A flywheel toy car, 200,000 a year, needs a gear-case lid that passes a child's 20 N press from body to axles. With heights from the floor and x, y from the vertical centre line, it sits on a deck at 6.8 (radius 19.9) with a 1.8 mm hole at x = −11.2 and a 1.8 mm slot at x = 12, and shuts 1.65 mm axle slots at y = ±9, x = ±8.45, whose 4 mm notches reach down to 6.3 over 1.5 mm axles centred 6 high, whose 12 mm wheels turn just outside x = ±9.25. Inside, a gear 14.9 across spans 10.4 to 12.0 on a 1.2 mm pin at y = −9, lightly knurled where the lid must hold it; a pinion with a 4.9 mm collar is lowered through the centre, a 28 mm flywheel turns at 14.3, and the body stands at 8.3 on two 3.6 mm screw bosses at x = ±16.8 (1.7 mm screws) and four ledges 20 degrees off the fore-and-aft line, from radius 18.2, with a 1 mm key at the rear (+y) from 18.6.

The body rests on this lid, so it is a stiff ABS box with 1.1 mm walls, injection moulded. It is 18 wide and 36 long, which leaves about 0.35 round the gear. Its top at 13.5 stays 0.8 below the flywheel.

Lips at front and rear carry the body's ledges. Two ears, 1.5 thick and braced by ribs, are clamped under the screw bosses. The load goes down the walls to four tongues, hollowed to a radius of 0.825 so that they fit over the tops of the axles.

The gear pin is pressed into a 1.18 bore. A boss round it comes down to 12.1 and so limits the gear's rise to 0.1. The 5.7 hole in the middle lets the collar through with 0.4 a side. The two dowels stand at unequal distances, so the lid fits one way only.

The part in FreeCAD (millimetres):

```python
"""Gear cover."""

import FreeCAD as App
import Part
from FreeCAD import Vector
from math import radians, tan

DRAFT = 1
SLOPE = tan(radians(DRAFT))
WALL, CASE_WALL = 1.0, 1.1  # CASE_WALL: the sides of the gear case, which carry the axles
LEAD_IN = 0.3
PRESS = 0.02
FIT, SNUG = 0.1, 0.04  # room a side for the free fits; play of the locating fits
SHELL_R = 22.5
RIM_Z = 5.8
KEY_Y = 18.6
AXLE_D = 1.5
AXLE_PLAY = 0.15
AXLE_Y = 9
END_PLAY = 0.1  # between a gear and a thrust face
SPUR_Z, SPUR_W = 10.4, 1.6
PIN_D = 1.2
TUB_X = 9
DECK_TOP = RIM_Z + WALL
NOTCH_Z, TONGUE_GAP = 6.3, 0.15
SCREW_X = 16.8
SCREW_HOLE_D = 2.1
SCREW_BOSS_D = 3.6
RIB = 1.0
COVER_Z, COVER_Y, COVER_CORNER, THRUST_BOSS_D = 12.4, 18, 7, 3.6
COVER_TOP = COVER_Z + CASE_WALL
EAR_W, EAR_T, GUSSET_TOP = 4.6, 1.5, 2
EAR_TOP = DECK_TOP + EAR_T
LIP_R, LIP_W = 19.5, 16
DOWEL_D, DOWEL_X, DOWEL_LENGTH = 1.8, (-11.2, 12), 1.5  # unevenly placed, so that the cover fits one way only
TONGUE_W = 3.6
ROTOR_HOLE_D = 5.7
THRUST_Z = SPUR_Z + SPUR_W + END_PLAY
BEARING_D, BEARING_Z = AXLE_D + AXLE_PLAY, DECK_TOP - (AXLE_D + AXLE_PLAY) / 2
SCREWS = [(side * SCREW_X, 0) for side in (-1, 1)]
DOWELS = [(x, 0) for x in DOWEL_X]
RIB_Y = (EAR_W - RIB) / 2 - FIT


def post(diameter, start, end):
    """A round boss that has this diameter at its free end and grows toward its start."""
    length = abs(end - start)
    return Part.makeCone(diameter / 2, diameter / 2 + length * SLOPE, length, Vector(0, 0, end), Vector(0, 0, start - end))


def bore(diameter, mouth, floor, lead_in=LEAD_IN):
    """A hole along z that has this diameter at its floor, with a chamfer at its mouth."""
    way = 1 if floor > mouth else -1
    r = diameter / 2
    points = [(0, mouth), (r + lead_in, mouth), (r, mouth + way * lead_in), (r, floor), (0, floor), (0, mouth)]
    profile = Part.Face(Part.makePolygon([Vector(x, 0, z) for x, z in points]))
    return profile.revolve(Vector(0, 0, 0), Vector(0, 0, 1), 360)


def key_way():
    """The notch for the body's key."""
    width = RIB + 4 * FIT
    return Part.makeBox(width, SHELL_R, EAR_T, Vector(-width / 2, KEY_Y - 2 * FIT, DECK_TOP))


def rounded_rectangle(x, y, radius, z):
    """A closed outline at height z, from its half sizes."""
    a, b = x - radius, y - radius
    up = Vector(0, 0, 1)
    return Part.Wire([
        Part.LineSegment(Vector(x, -b, z), Vector(x, b, z)).toShape(),
        Part.makeCircle(radius, Vector(a, b, z), up, 0, 90),
        Part.LineSegment(Vector(a, y, z), Vector(-a, y, z)).toShape(),
        Part.makeCircle(radius, Vector(-a, b, z), up, 90, 180),
        Part.LineSegment(Vector(-x, b, z), Vector(-x, -b, z)).toShape(),
        Part.makeCircle(radius, Vector(-a, -b, z), up, 180, 270),
        Part.LineSegment(Vector(-a, -y, z), Vector(a, -y, z)).toShape(),
        Part.makeCircle(radius, Vector(a, -b, z), up, 270, 360),
    ])


def cover_solid(inset):
    top = COVER_TOP - inset
    outlines = []
    for z in (DECK_TOP, top):
        d = inset + (z - DECK_TOP) * SLOPE
        outlines.append(rounded_rectangle(TUB_X - d, COVER_Y - d, COVER_CORNER - d, z))
    solid = Part.makeLoft(outlines, True, True)
    return solid.makeFillet(1.5 * WALL - inset, [e for e in solid.Edges if e.CenterOfMass.z > top - 0.01])


def ear_plate():
    """The slot-shaped plate whose ends are the ears."""
    r = EAR_W / 2
    outline = Part.Wire([
        Part.LineSegment(Vector(-SCREW_X, -r, DECK_TOP), Vector(SCREW_X, -r, DECK_TOP)).toShape(),
        Part.Arc(Vector(SCREW_X, -r, DECK_TOP), Vector(SCREW_X + r, 0, DECK_TOP), Vector(SCREW_X, r, DECK_TOP)).toShape(),
        Part.LineSegment(Vector(SCREW_X, r, DECK_TOP), Vector(-SCREW_X, r, DECK_TOP)).toShape(),
        Part.Arc(Vector(-SCREW_X, r, DECK_TOP), Vector(-SCREW_X - r, 0, DECK_TOP), Vector(-SCREW_X, -r, DECK_TOP)).toShape(),
    ])
    plate = Part.Face(outline).extrude(Vector(0, 0, EAR_T))
    return plate.cut([Part.makeCylinder(SCREW_HOLE_D / 2, EAR_T, Vector(x, y, DECK_TOP)) for x, y in SCREWS])


def ear_gussets():
    """Two ribs carry each ear from the cover's side wall."""
    root, toe, top = TUB_X - WALL / 2, SCREW_X - SCREW_BOSS_D / 2 - FIT, COVER_Z - WALL / 2
    outlines = []
    for z, reach in ((EAR_TOP, toe), (top, TUB_X + GUSSET_TOP)):
        half = RIB / 2 + (top - z) * SLOPE
        outlines.append(Part.makePolygon([
            Vector(root, RIB_Y - half, z),
            Vector(reach, RIB_Y - half, z),
            Vector(reach, RIB_Y + half, z),
            Vector(root, RIB_Y + half, z),
            Vector(root, RIB_Y - half, z),
        ]))
    rib = Part.makeLoft(outlines, True, True)
    ribs = [rib, rib.mirror(Vector(0, 0, 0), Vector(0, 1, 0))]
    return ribs + [r.mirror(Vector(0, 0, 0), Vector(1, 0, 0)) for r in ribs]


# Lips carry the body's ledges, and so lead the hand's force to the axles; ears are clamped between the deck and the body's bosses
lips = Part.makeCylinder(LIP_R, EAR_T, Vector(0, 0, DECK_TOP))
lips = lips.common(Part.makeBox(LIP_W, 2 * SHELL_R, EAR_T, Vector(-LIP_W / 2, -SHELL_R, DECK_TOP)))
lips = lips.cut(key_way())
cover = cover_solid(0).fuse([lips, ear_plate()]).removeSplitter()
cover = cover.fuse(ear_gussets()).removeSplitter()
cover = cover.cut(cover_solid(CASE_WALL))

dowels = []
for x, y in DOWELS:
    dowel = Part.makeCylinder((DOWEL_D - SNUG) / 2, DOWEL_LENGTH, Vector(x, y, DECK_TOP - DOWEL_LENGTH))
    tip = [e for e in dowel.Edges if e.CenterOfMass.z < DECK_TOP - DOWEL_LENGTH + 0.01]
    dowels.append(dowel.makeChamfer(LEAD_IN, tip))
cover = cover.fuse(dowels).removeSplitter()

# Hollowed tongues shut the slots and bear on the axles
tongues = []
for sx in (-1, 1):
    for sy in (-1, 1):
        corner = Vector(sx * (TUB_X - CASE_WALL / 2) - CASE_WALL / 2, sy * AXLE_Y - TONGUE_W / 2, NOTCH_Z + TONGUE_GAP)
        tongues.append(Part.makeBox(CASE_WALL, TONGUE_W, DECK_TOP - NOTCH_Z - TONGUE_GAP, corner))
cover = cover.fuse(tongues).removeSplitter()
bearings = []
for y in (-AXLE_Y, AXLE_Y):
    bearing = Part.makeCylinder(BEARING_D / 2, 2 * TUB_X + 2)
    bearing.Placement = App.Placement(Vector(-TUB_X - 1, y, BEARING_Z), App.Rotation(Vector(0, 1, 0), 90))
    bearings.append(bearing)
cover = cover.cut(bearings)

# The gear pin is pressed in until it is flush with the top; the flywheel's pinion passes behind it
pin_place = Vector(0, -AXLE_Y, 0)
cover = cover.fuse(post(THRUST_BOSS_D, COVER_Z, THRUST_Z).translated(pin_place)).removeSplitter()
cover = cover.cut(bore(PIN_D - PRESS, THRUST_Z, COVER_TOP, LEAD_IN / 2).translated(pin_place))
cover = cover.cut(Part.makeCylinder(ROTOR_HOLE_D / 2, CASE_WALL, Vector(0, 0, COVER_Z)))

result = cover.removeSplitter()
Part.show(result)
```
